When the toy quadcopter drifts into a wall, this piece must meet the wall before the propeller does. One sits outboard of each rotor, 400,000 a year, and it is sold as a spare.

From the rotor axis, with z = 0 at the seat on the pod and +x outward along the arm:
- two 2.2 mm sockets, 3.5 mm deep, at (3, ±11.2), and a 1.1 mm pilot at x = 11.7 for a 1.4 x 5 mm tapping screw;
- a hump round the shaft, which needs 8.5 mm of radius kept free;
- the pod, 17 mm in radius, whose shoulder rounds off inside that: it lies 1 mm below the seat at 14 mm and 2.2 mm at 16 mm;
- blade tips at 68 mm, their undersides about 25 mm up, and no blade lower than 19 mm.

Walls come from the front, back or sides, 45° off the arm. At 1 m/s the craft, 118 g, lands on two guards: 30 N mm each. Overall reach from the axis: 90 mm at most. Air must flow freely.

Thirty newton-millimetres have to be soaked up without breaking, so the guard is a springy polypropylene moulding.

The rim runs from 76 to 80.8 mm, 8 mm outside the tips, and spans about 147°, so it covers both 45° directions. It lies 15 mm above the seat, under the blades. Three curved spokes of 1.1 mm carry it and leave the air free.

Pushed in, such a dish also rises toward the blades. Ribs under the spokes and rim resist that: 4.6 mm deep beside the pod, 2.4 mm at the rim. Ridges on top carry the load across the root to the screw. By estimate the rim still gives 1.3 mm and rises 1.4 mm a newton, so at 1 m/s it just reaches the blades. That needs a test.

Two 2 mm pegs take the sideways load and one screw holds the guard down, so a buyer can change it with a screwdriver. The screw's head is sunk in a 3.1 mm well.

The model, in CadQuery:

```python
"""Guard."""

import math
import cadquery as cq

POD_R = 17
SCREW_CLEAR = 1.6
SCREW_WELL = 3.1
GUARD_T = 1.1
GUARD_RISE, GUARD_BEND, GUARD_SLOPE, GUARD_KNEE = 15, 22, 45, 3
RIM_IN, RIM_OUT = 76, 80.8
SPOKE_W, SIDE_SPOKE_W, SPOKE_RIB_W, SPOKE_RIB_H = 4.8, 3.8, 1.4, 0.9
UNDER_RIB_W, UNDER_RIB_Y, RIM_RIB_R, RIB_DRAFT = 0.7, 1.7, 79.8, 0.6
ROOT_RIB_H, UNDER_RIB_H, RIM_RIB_H = 4.6, 3.4, 2.4
RIDGE_H, RIDGE_END = 2, 32
SIDE_SPOKE = [(8.6, 13), (14.3, 63), (23, 77)]  # centre line: root, bend, rim
ROOT_R = 8.5
GUARD_SLOT_X, GUARD_SLOT_L, GUARD_SLOT_W = 46, 10, 1.2
GUARD_SCREW_X, GUARD_SCREW_SEAT = 11.7, 1.4
GUARD_PEGS, GUARD_PEG_D, GUARD_PEG_L = [(3, 11.2), (3, -11.2)], 2, 3


def block(x0, x1, y0, y1, z0, z1):
    return cq.Workplane(origin=(x0, y0, z0)).box(x1 - x0, y1 - y0, z1 - z0, centered=False)


def turned(profile):
    """A solid of revolution about z through (radius, z) corners."""
    return cq.Workplane("XZ").polyline(profile).close().revolve(360, (0, 0, 0), (0, 1, 0))


def half_turn(body):
    """The body turned half way round z, which takes its seam away from the guard."""
    return body.rotate((0, 0, 0), (0, 0, 1), 180)


def polygon(points):
    return cq.Sketch().polygon([*points, points[0]])


def rounded(sketch, corners):
    """The sketch with the corner nearest to each (x, y) rounded to its radius."""
    for (x, y), r in corners:
        sketch = sketch.reset().vertices(cq.selectors.NearestToPointSelector((x, y, 0))).fillet(r)
    return sketch.reset()


def guard_dish(low, high=None, reach=RIM_OUT + 3):
    """The dish on which a guard's spokes and rim lie, from low to high over its underside; without high, all that lies under low."""
    slope = math.radians(GUARD_SLOPE)
    knee_x, knee_z = RIM_IN + 0.5, GUARD_RISE - GUARD_KNEE
    straight = (GUARD_RISE - (GUARD_BEND + GUARD_KNEE) * (1 - math.cos(slope))) / math.sin(slope)
    bend_x = knee_x - (GUARD_BEND + GUARD_KNEE) * math.sin(slope) - straight * math.cos(slope)

    def course(h):
        """Points from the axis to the reach: line, bend, line, knee, line."""
        bend = [(bend_x + (GUARD_BEND - h) * math.sin(a), GUARD_BEND - (GUARD_BEND - h) * math.cos(a))
                for a in (0, slope / 2, slope)]
        knee = [(knee_x - (GUARD_KNEE + h) * math.sin(a), knee_z + (GUARD_KNEE + h) * math.cos(a))
                for a in (slope, slope / 2, 0)]
        return [(0, h), *bend, *knee, (reach, GUARD_RISE + h)]

    def follow(profile, p):
        return (profile.lineTo(*p[1]).threePointArc(p[2], p[3])
                .lineTo(*p[4]).threePointArc(p[5], p[6]).lineTo(*p[7]))

    profile = follow(cq.Workplane("XZ").moveTo(0, low), course(low))
    if high is None:
        profile = profile.lineTo(reach, -40).lineTo(0, -40)
    else:
        back = course(high)[::-1]
        profile = follow(profile.lineTo(*back[0]), back)
    return half_turn(profile.close().revolve(360, (0, 0, 0), (0, 1, 0)))


def guard_plan():
    """A guard from above: a root that hugs the hump, three spokes and the rim."""
    root, bend, end = (cq.Vector(p) for p in SIDE_SPOKE)
    half, ear = cq.Vector(SIDE_SPOKE_W / 2, 0), cq.Vector(GUARD_PEGS[0])
    foot = root + (root - bend) * ((root.y - SPOKE_W / 2) / (bend.y - root.y))
    window = polygon([foot + half, (2 * RIM_OUT, SPOKE_W / 2), (2 * RIM_OUT, end.y), end + half, bend + half])
    window = rounded(
        window.circle(RIM_IN, mode="i"),
        [((end.x, RIM_IN - 3), 3.5), ((bend.x, bend.y), 24), ((foot.x, foot.y), 13), ((RIM_IN, 0), 7)],
    )
    plan = polygon([
        (0, 0), (2 * RIM_OUT, 0), (2 * RIM_OUT, RIM_OUT),
        end - half + (end - bend) * ((RIM_OUT - end.y) / (end.y - bend.y)),
        bend - half, (root.x - half.x + 0.2, ear.y + 3.4), (ear.x - 4.6, ear.y + 2), (ear.x, ear.y - 4),
    ])
    plan = rounded(
        plan.circle(RIM_OUT, mode="i").circle(ROOT_R, mode="s"),
        [((end.x, end.y), 8), ((bend.x, bend.y), 28), ((root.x - half.x, ear.y + 3.4), 2), ((ear.x - 4.6, ear.y + 2), 2)],
    )
    opening = cq.Workplane(origin=(0, 0, -1)).placeSketch(window).extrude(2 * GUARD_RISE)
    return (
        cq.Workplane(origin=(0, 0, -1)).placeSketch(plan).extrude(2 * GUARD_RISE)
        .cut(opening)
        .mirror("XZ", union=True)
    )


def rim_rib_area(spoke, rim):
    """What a line along the side spokes and the rim encloses; it lies so far outside the middle of their ribs."""
    root, bend, end = (cq.Vector(p) for p in SIDE_SPOKE)
    inner, outer = (bend - root).normalized(), (end - bend).normalized()
    foot = root - inner * 4 - cq.Vector(spoke / inner.y, 0)
    far = end + outer * 10 - cq.Vector(spoke / outer.y, 0)
    middle = (inner + outer).normalized()
    knee = bend + cq.Vector(-middle.y, middle.x) * spoke
    side = [(2 * RIM_OUT, far.y), (far.x, far.y), (knee.x, knee.y), (foot.x, foot.y)]
    area = polygon(side + [(x, -y) for x, y in reversed(side)]).circle(RIM_RIB_R + rim, mode="i").clean()
    return rounded(area, [((at.x, way * at.y), r + spoke) for way in (1, -1) for at, r in ((end, 6), (bend, 26))])


def guard_ribs():
    """Two ribs under the middle spoke, and one that runs under both side spokes and the rim; they are deepest beside the pod."""
    half, lean, height = UNDER_RIB_W / 2, math.tan(math.radians(RIB_DRAFT)), GUARD_RISE + ROOT_RIB_H + 1
    foot = cq.Plane((0, 0, -ROOT_RIB_H - 0.1), (1, 0, 0), (0, 0, 1))
    head = cq.Plane((0, 0, height - ROOT_RIB_H - 0.1), (1, 0, 0), (0, 0, -1))  # looks down
    at_rim = half - (GUARD_RISE + ROOT_RIB_H - RIM_RIB_H) * lean

    low, top = GUARD_RISE - RIM_RIB_H, GUARD_RISE + 2
    edge = [(POD_R - 5.5, 0.2), (POD_R - 1.2, -1.4), (POD_R + 0.5, -ROOT_RIB_H), (RIM_IN - 14.5, -UNDER_RIB_H),
            (RIM_IN + 1.5, low), (RIM_OUT + 1, low)]
    profile = rounded(
        polygon(edge + [(RIM_OUT + 1, top), (POD_R - 5.5, top)]),
        list(zip(edge[1:-1], [2, 1.5, GUARD_BEND + UNDER_RIB_H, 1])),
    )
    depth = half_turn(cq.Workplane("XZ").placeSketch(profile).revolve(360, (0, 0, 0), (0, 1, 0)))

    inside = cq.Workplane(foot).placeSketch(rim_rib_area(-half, -at_rim)).extrude(height + 1, taper=RIB_DRAFT)
    middle = (
        cq.Workplane(head)
        .pushPoints([((ROOT_R + RIM_RIB_R) / 2, way * UNDER_RIB_Y) for way in (-1, 1)])
        .rect(RIM_RIB_R - ROOT_R, UNDER_RIB_W + 2 * height * lean)
        .extrude(height, taper=RIB_DRAFT)
    )
    return (
        cq.Workplane(head)
        .placeSketch(rim_rib_area(half + height * lean, at_rim + height * lean))
        .extrude(height, taper=RIB_DRAFT)
        .cut(inside)
        .union(middle)
        .intersect(depth)
        .intersect(guard_dish(GUARD_T / 2))
    )


def guard_ridges():
    """Ridges on the root: they run from the side spokes round the hump to the screw's boss, and on along the middle spoke."""
    root, bend, _ = (cq.Vector(p) for p in SIDE_SPOKE)
    along = (bend - root).normalized()
    # centre line of the side ridge: start, turn, stop
    start, turn, stop = root + along * (RIDGE_END - root.Length), root - along * 4, cq.Vector(GUARD_SCREW_X - 0.6, 1.6)
    onward = (stop - turn).normalized()
    half = SPOKE_RIB_W / 2
    at_start = cq.Vector(along.y, -along.x) * half
    at_turn = (along + onward) * (half / along.cross(onward).Length)
    at_stop = cq.Vector(-onward.y, onward.x) * half
    outside, inside = turn - at_turn, turn + at_turn
    side = rounded(
        polygon([start - at_start, outside, stop - at_stop, stop + at_stop, inside, start + at_start]),
        [((outside.x, outside.y), 8 + half), ((inside.x, inside.y), 8 - half)],
    )
    middle = (
        cq.Workplane(origin=(0, 0, GUARD_T / 2))
        .polyline([(ROOT_R + 0.8, 0), (RIDGE_END, 0), (RIDGE_END, SPOKE_RIB_W / 2 - 0.1), (POD_R + 8, SPOKE_RIB_W / 2 + 0.1),
                   (GUARD_SCREW_X + 1, 2.6), (ROOT_R + 0.8, 2.6)])
        .close()
        .extrude(RIDGE_H + 1)
    )
    height = turned([(0, 0), (RIDGE_END, 0), (RIDGE_END, GUARD_T - 0.1), (POD_R + 1, GUARD_T + RIDGE_H), (0, GUARD_T + RIDGE_H)])
    return (
        cq.Workplane(origin=(0, 0, GUARD_T / 2)).placeSketch(side).extrude(RIDGE_H + 1)
        .union(middle)
        .mirror("XZ", union=True)
        .intersect(half_turn(height))
    )


def make_guard():
    """About the rotor axis, z = 0 on its seat."""
    spine = block(POD_R, RIM_IN - 2.5, -SPOKE_RIB_W / 2, SPOKE_RIB_W / 2, 0, 2 * GUARD_RISE)
    spine = spine.intersect(guard_dish(GUARD_T / 2, GUARD_T + SPOKE_RIB_H))

    guard = guard_plan().intersect(guard_dish(0, GUARD_T))
    top = guard.faces().filter(lambda f: f.normalAt().z > 0.1).edges().vals()
    guard = (
        guard.faces().filter(lambda f: abs(f.normalAt().z) < 0.01)
        .edges().filter(lambda e: any(e.isSame(t) for t in top))
        .fillet(0.6)
    )
    guard = guard.union(spine).union(guard_ridges()).union(guard_ribs())

    x0, x1 = GUARD_SLOT_X - GUARD_SLOT_L / 2, GUARD_SLOT_X + GUARD_SLOT_L / 2
    guard = guard.cut(block(x0, x1, -1, 1, GUARD_T, GUARD_T + 2))
    guard = guard.cut(block(x0, x1, -GUARD_SLOT_W / 2, GUARD_SLOT_W / 2, -1, GUARD_T + 1))

    screw = turned([(0, -1), (SCREW_CLEAR / 2, -1), (SCREW_CLEAR / 2, GUARD_SCREW_SEAT), (SCREW_WELL / 2, GUARD_SCREW_SEAT),
                    (SCREW_WELL / 2, GUARD_T + RIDGE_H), (0, GUARD_T + RIDGE_H)])
    guard = guard.cut(screw.translate((GUARD_SCREW_X, 0, 0)))

    peg = turned([(0, -GUARD_PEG_L), (GUARD_PEG_D / 2 - 0.3, -GUARD_PEG_L), (GUARD_PEG_D / 2, 0.4 - GUARD_PEG_L),
                  (GUARD_PEG_D / 2, 0.5), (0, 0.5)])
    for x, y in GUARD_PEGS:
        guard = guard.union(peg.translate((x, y, 0)))
    return guard


result = make_guard()
```
